One plate joins each end of a gantry bridge to its running gear. Origin: bridge centre; x forward, y up.

- Bridge end, 250 square: eight M12 on a 75 grid, dowels of 10 at (−38, 95) and (38, −95)
- Roller blocks: M12, 124 apart, about x = −330 and 395, y = 135
- Key holes, through which the rollers are set: 8 wide, 52 apart, about x = −330 and 395, y = 133.5
- Oil lines to the roller blocks: a hole of 12 at (−180, 95)
- Drive cartridge: 60 bore at (−232, 3), M5 on a 70 circle
- Lubricating pinion: M8 at (−232.5, −42)
- Claws: two M10, 30 apart vertically, about (−347, −4) and (307, −4)
- Carriage buffer: M12 at (235, 10)
- Limit switch: M5, 40 apart, about (−170, −105)
- Terminal box: M6, 234 apart, about (25, 140)
- Top edge, y = 157: M6 for brackets, 36 apart about x = −135 and 22 apart about x = 255

A roller carries up to 6 kN, 52 mm out from the face that its block is screwed to. Shock absorbers strike at x = −365 and 325, y = 15, with 12 kN. Build 80 a year.

All these places lie in one upright plane, so this is a single plate of S235, laser cut and drilled. The same plate serves both ends of the bridge; each end leaves a few holes unused, which costs less than a second part.

It is 25 thick. The weakest place is the arm at the front roller block, 67 deep. The roller's 6 kN, 64.5 mm from the plate's middle, twists it with 387 N m, about 35 N/mm² before its holes are counted. The thickness also gives the M12 threads more than two diameters and offers the shock absorbers a broad edge to strike.

The outline is 885 long and 282 high. It covers the bridge end in the middle and reaches out in two arms above the absorbers. Its corners have a radius of 10.

The cartridge bore sets where the pinion runs, so the laser cuts it small and it is milled to 60. Both faces are chamfered 0.5 on the same machine.

The part in FreeCAD (millimetres):

```python
"""Truck."""

import math
import FreeCAD as App
import Part
from FreeCAD import Vector

MODULE = 2
PINION_TEETH = 25
FELT_TEETH = 20
TOOTH_PITCH = math.pi * MODULE
PINION_R = MODULE * PINION_TEETH / 2
FELT_APART = MODULE * (PINION_TEETH + FELT_TEETH) / 2
X_RAIL_W = 82
X_RAIL_TOP = 1865
X_PITCH_Z = X_RAIL_TOP - X_RAIL_W
LOAD_ROLLER_D = 47  # full complement, C 28 kN: 25,000 km under the 6 kN that a front roller bears at most
BLOCK_TOP, BLOCK_STAGGER, BLOCK_SCREW, BLOCK_SCREW_AT = 54, 26, 12, 62
BLOCK_SKIRT = 4
KEY_HOLE = 8
OIL_LINE = 4
BRIDGE_Z = 1755
PLATE_T = 25
TRUCK_TOP, TRUCK_FRONT, TRUCK_REAR = 1912, 325, -365
TRUCK_OUTLINE = [(-410, TRUCK_TOP), (-410, 1845), (TRUCK_REAR, 1830), (TRUCK_REAR, 1630), (140, 1630), (160, 1675), (300, 1675),
                 (TRUCK_FRONT, 1700), (TRUCK_FRONT, 1800), (370, 1845), (475, 1845), (475, TRUCK_TOP)]
TRUCK_BLOCK_X = (-330, 395)
CLAW, CLAW_GAP = (30, 60, 60), 0.15  # four claws pass under the guide racks, and keep the bridge from lifting or tipping
CLAW_X, CLAW_Z = (TRUCK_REAR + 18, TRUCK_FRONT - 18), X_PITCH_Z - MODULE - CLAW_GAP - CLAW[1] / 2
TRUCK_OIL_HOLE = (-180, 1850)
END_BOLTS = [(a, b) for a in (-75, 0, 75) for b in (-75, 0, 75) if a or b]
END_DOWELS = [(-38, 95), (38, -95)]
Y_BUFFER_AT = (235, 1765)
POINTER_X = 255
X_PINION = (-37 * TOOTH_PITCH, X_PITCH_Z - PINION_R)  # x and z of the cross shaft
TERMINAL_BOX, TERMINAL_X, TERMINAL_Z = (210, 150, 78), 25, 1871
TERMINAL_SCREWS = [(s * (TERMINAL_BOX[0] / 2 + 12), 24) for s in (-1, 1)]
DOWEL_TIGHT = 0.02
DOWEL = (10, 40)
CARTRIDGE = 60
ECCENTRIC = 0.5
CARTRIDGE_CIRCLE = 70
SWITCH_SCREWS = 40
X_SWITCH = (-170, 1650)
STAND_X = -135
NORTH = Vector(0, 1, 0)
UP = Vector(0, 0, 1)
PITCH = {6: 1}
CORE = {6: 5}
CLEAR = {10: 11, 12: 13.5}
DRILL_POINT, EDGE = 0.3, 0.5  # the point's height for each mm of diameter; the chamfer on lead-ins and milled edges


def tapped_blind(size, out, point, depth):
    """A blind tapped hole with the drill that goes first."""
    d, drill_depth = CORE[size], depth + 2 * PITCH[size]
    return [Part.makeCylinder(size / 2, depth, point, -out),
            Part.makeCylinder(d / 2, drill_depth, point, -out),
            Part.makeCone(d / 2, 0, DRILL_POINT * d, point - out * drill_depth, -out)]


def drill(table):
    """Cutters for a table of holes through the plate."""
    return [Part.makeCylinder(d / 2, PLATE_T, p, -UP) for d, points in table.values() for p in points]


def break_mouths(table):
    """Cutters that chamfer both mouths of these through holes."""
    return [Part.makeCone(d / 2 + EDGE, d / 2, EDGE, mouth, inward)
            for d, points in table.values() for p in points
            for mouth, inward in ((p, -UP), (p - UP * PLATE_T, UP))]


def row(count, middle, pitch):
    return [middle + (k - (count - 1) / 2) * pitch for k in range(count)]


def ring(circle, count, z, first=0, centre=(0, 0)):
    turns = [math.radians(first + 360 * k / count) for k in range(count)]
    return [Vector(centre[0] + circle / 2 * math.cos(t), centre[1] + circle / 2 * math.sin(t), z) for t in turns]


def on(points, z):
    return [Vector(x, y, z) for x, y in points]


def shifted(points, x=0, y=0):
    return [(a + x, b + y) for a, b in points]


BLOCK_SCREW_HEIGHT = (BLOCK_TOP - BLOCK_SKIRT) / 2
CARTRIDGE_SEAT = (X_PINION[0] + ECCENTRIC, X_PINION[1] - BRIDGE_Z)
ARM_SCREWS, POINTER_SCREWS, CLAW_SCREWS = row(2, STAND_X, 36), row(2, POINTER_X, 22), row(2, 0, 30)


def on_plate(points):
    """Places on the plate, from their heights above the floor."""
    return on(shifted(points, y=-BRIDGE_Z), PLATE_T)


# diameter and places of the holes through the plate
TRUCK_HOLES = {
    "bridge": (CLEAR[12], on(END_BOLTS, PLATE_T)),
    "dowels": (DOWEL[0] - DOWEL_TIGHT, on(END_DOWELS, PLATE_T)),
    "blocks": (BLOCK_SCREW, on_plate([(x, X_RAIL_TOP + BLOCK_SCREW_HEIGHT) for c in TRUCK_BLOCK_X for x in row(2, c, 2 * BLOCK_SCREW_AT)])),
    "keys": (KEY_HOLE, on_plate([(x, X_RAIL_TOP + LOAD_ROLLER_D / 2) for c in TRUCK_BLOCK_X for x in row(2, c, 2 * BLOCK_STAGGER)])),
    "claws": (CLEAR[10], on_plate([(x, CLAW_Z + z) for x in CLAW_X for z in CLAW_SCREWS])),
    "oil": (3 * OIL_LINE, on_plate([TRUCK_OIL_HOLE])),
    "buffer": (12, on_plate([Y_BUFFER_AT])),
    "seat": (CARTRIDGE, on([CARTRIDGE_SEAT], PLATE_T)),
    "cartridge": (5, ring(CARTRIDGE_CIRCLE, 4, PLATE_T, 45, CARTRIDGE_SEAT)),
    "felt": (8, on_plate([(X_PINION[0], X_PINION[1] - FELT_APART)])),
    "switch": (5, on_plate([(x, X_SWITCH[1]) for x in row(2, X_SWITCH[0], SWITCH_SCREWS)])),
    "box": (6, on_plate(shifted(TERMINAL_SCREWS, TERMINAL_X, TERMINAL_Z)))}
TRUCK_OPEN_HOLES = {name: TRUCK_HOLES[name] for name in ("keys", "oil", "seat")}
TOP_HOLES = [Vector(x, TRUCK_TOP - BRIDGE_Z, PLATE_T / 2) for x in ARM_SCREWS + POINTER_SCREWS]

outline = on(shifted(TRUCK_OUTLINE, y=-BRIDGE_Z), 0)
truck = Part.Face(Part.makePolygon(outline + outline[:1])).extrude(UP * PLATE_T)
# the upright corners
truck = truck.makeFillet(10, [e for e in truck.Edges if abs(e.CenterOfMass.z - PLATE_T / 2) < 0.01])
# the rims of both faces
truck = truck.makeChamfer(EDGE, [e for e in truck.Edges if abs(e.CenterOfMass.z - PLATE_T / 2) > PLATE_T / 2 - 0.01])

cutters = drill(TRUCK_HOLES) + break_mouths(TRUCK_OPEN_HOLES)
for p in TOP_HOLES:
    cutters += tapped_blind(6, NORTH, p, 14)
truck = truck.cut(cutters)

result = truck
Part.show(result)
```
